- Lower half of a delivery drone's body: keeps rain and the airstream off batteries and electronics.
- Datum: middle of the rear end, level with the seam to the upper half; y aft, z up.
- The body is 654 mm long, 420 mm wide at the seam and 182 mm deep below it. The rear end is closed by a separate wall.
- Frames stand inside at y −272 to −270, −146 to −145 and −2 to −1. The shell is glued to their edges.
- Two 16 mm skid legs pass out through the flanks at y −259. They lean 11°, feet outward, with centres at x ±200 at z −47, and are pushed in from below.
- A radar cover fills an oval 132 mm wide and 116 mm long at y −438, from inside.
- A 20 mm camera lens looks down at y −308. It sits in a collar 24 mm across, which passes through the shell.
- Each flank is held by three 2.9 mm screws, at (y, z) −290, −20; −338, −28; −286, −60.
- Rain that gets in must run out. Airspeed 20 m/s.
- 100 a year.

The shell carries little more than its own weight and the air's pressure, so I want a thin skin with double curvature. At 100 a year, vacuum-formed ABS needs one cheap mould. I take a nominal wall of 1 mm.

The form is open at the top and at the rear. Its flanks lean in by about 1.3° at the seam and more below, so it comes off the mould.

All openings are cut afterwards. Each leg leans against a nearly upright flank and crosses it over nearly 60 mm of height. The slots are therefore 76 mm tall but only 19 mm wide, which leaves 1.5 mm on each side of the tube. The lens gets a 25 mm hole and the screws 3.4 mm holes.

The frames divide the belly into three bays that cannot drain into each other. Each bay has its own 6 mm drain on the centre line, at y −277, −190 and −40. The last one sits at the lowest spot of its bay: the sections at y −88 and 0 are 182 and 180 mm deep, but the smooth skin swells between them and reaches 183.6 mm near y −40. A drain at y −88 would leave a puddle 183.6 − 182 = 1.6 mm deep.

The model, in build123d:

```python
"""Lower shell."""

import functools
import math
from build123d import *

CLEAR = {3: 3.4, 4: 4.5, 5: 5.5, 6: 6.6}
DRAIN = 6  # diameter of the drain holes
HULL_WALL = 1
SEAM = 0.3  # the body is formed in two halves, with a glue line between them
HULL_ROWS = [  # y, half width, height, depth, taper of the upper and the lower half
    (-654, 28, 7, 6, 0.25, 0.25), (-650, 44, 19, 15, 0.28, 0.28), (-636, 61, 42, 32, 0.3, 0.3), (-608, 84, 72, 54, 0.3, 0.3),
    (-560, 114, 110, 82, 0.29, 0.26), (-498, 144, 151, 112, 0.26, 0.2), (-420, 173, 194, 143, 0.22, 0.15), (-340, 194, 227, 167, 0.18, 0.11),
    (-258, 206, 250, 180, 0.15, 0.11), (-175, 210, 261, 182, 0.14, 0.11), (-88, 207, 263, 182, 0.14, 0.11), (0, 200, 260, 180, 0.14, 0.11)]
HULL_FULLNESS = {1: 3.7, -1: 5.2}
BELLY_PANEL = (-438, 66, 58)
CAMERA_Y = -308
CAMERA_Z = -166
CAMERA_HOLE = 25
LENS_L = 22
SHELL_DRAIN_YS = (-277, -190, -40)  # one in each bay between the frames
CLEAT_SCREWS = ((-290, -20), (-338, -28), (-286, -60))
LEG_FOOT = (254, -259, -322)
LEG_SLOT_Z, LEG_SLOT_L, LEG_SLOT_W = -47, 76, 19


def at(origin, axis=(0, 0, 1)):
    """A place whose z points along the axis."""
    return Plane(Vector(origin), z_dir=Vector(axis)).location


def closed_spline(points):
    return Wire([Edge.make_spline(points, parameters=list(range(len(points)))), Edge.make_line(points[-1], points[0])])


def arch(half, high, fullness, taper, steps=20):
    """Half a section, from +x over the crown to -x. Fullness 2 is an ellipse, 6 nearly square; taper draws the crown in."""
    points = []
    for k in range(steps + 1):
        c, s = math.cos(k * math.pi / steps), math.sin(k * math.pi / steps)
        reach = (abs(c) ** fullness + abs(s) ** fullness) ** (-1 / fullness)
        points.append((half * reach * c * (1 - taper * (reach * s) ** 2 - 0.02 * reach * s), high * reach * s))
    return points


@functools.cache
def hull(side, inset=0):
    """The upper (1) or lower (-1) half of the body as a solid, set in from its outer face."""
    length, width, height = -HULL_ROWS[0][0], max(row[1] for row in HULL_ROWS), max(row[2 if side > 0 else 3] for row in HULL_ROWS)
    sections = []
    for y, half, up, down, taper_up, taper_down in HULL_ROWS:
        high, taper = (up, taper_up) if side > 0 else (-down, taper_down)
        outline = arch(half * (1 - inset / width), high * (1 - inset / height), HULL_FULLNESS[side], taper)
        sections.append(closed_spline([Vector(x, y * (1 - inset / length), z) for x, z in outline]))
    return Solid.make_loft(sections)


def column(plan, side):
    """All that stands over (1) or under (-1) a plan, clear of the seam."""
    return extrude(Plane.XY.offset(20 * side) * plan, amount=300, dir=(0, 0, side), mode=Mode.PRIVATE)


def oval_plan(panel, grow=0, hole=None):
    y, across, along = panel
    with BuildSketch() as plan:
        with Locations((0, y)):
            Ellipse(across + grow, along + grow)
            if hole is not None:
                Ellipse(across + hole, along + hole, mode=Mode.SUBTRACT)
    return plan.sketch


@functools.cache
def cleat_places():
    """Where the three screws of the right flank sit, square to the lower shell."""
    outside, places = hull(-1).faces().sort_by(SortBy.AREA)[-1], []
    for y, z in CLEAT_SCREWS:
        point, normal = outside.find_intersection_points(Axis((0, y, z), (1, 0, 0)))[-1]
        point, normal = (point, normal) if point.X > 0 else (Vector(-point.X, y, z), Vector(-normal.X, normal.Y, normal.Z))
        places.append((point, normal))
    return places


def cleat_screws(side):
    return [at((side * p.X, p.Y, p.Z), (side * n.X, n.Y, n.Z)) for p, n in cleat_places()]


def belly_drains():
    """Where the drains come out of the lower shell."""
    outside = hull(-1).faces().sort_by(SortBy.AREA)[-1]
    return [outside.find_intersection_points(Axis((0, y, 0), (0, 0, -1)))[0][0] for y in SHELL_DRAIN_YS]


with BuildPart() as shell:
    add(hull(-1))
    add(hull(-1, HULL_WALL), mode=Mode.SUBTRACT)
    add(column(oval_plan(BELLY_PANEL), -1), mode=Mode.SUBTRACT)
    split(bisect_by=Plane.XY.offset(-SEAM / 2), keep=Keep.BOTTOM)
    with Locations((0, CAMERA_Y, CAMERA_Z)):
        Cylinder(CAMERA_HOLE / 2, 2 * LENS_L, mode=Mode.SUBTRACT)
    with BuildSketch(Plane.YZ):  # the skids come out here
        with Locations((LEG_FOOT[1], LEG_SLOT_Z)):
            SlotOverall(LEG_SLOT_L, LEG_SLOT_W, rotation=90)
    extrude(amount=LEG_FOOT[0], both=True, mode=Mode.SUBTRACT)
    with Locations(*cleat_screws(1), *cleat_screws(-1)):
        Cylinder(CLEAR[3] / 2, 10, mode=Mode.SUBTRACT)
    with Locations(*belly_drains()):
        Cylinder(DRAIN / 2, 10, mode=Mode.SUBTRACT)

result = shell.part
```
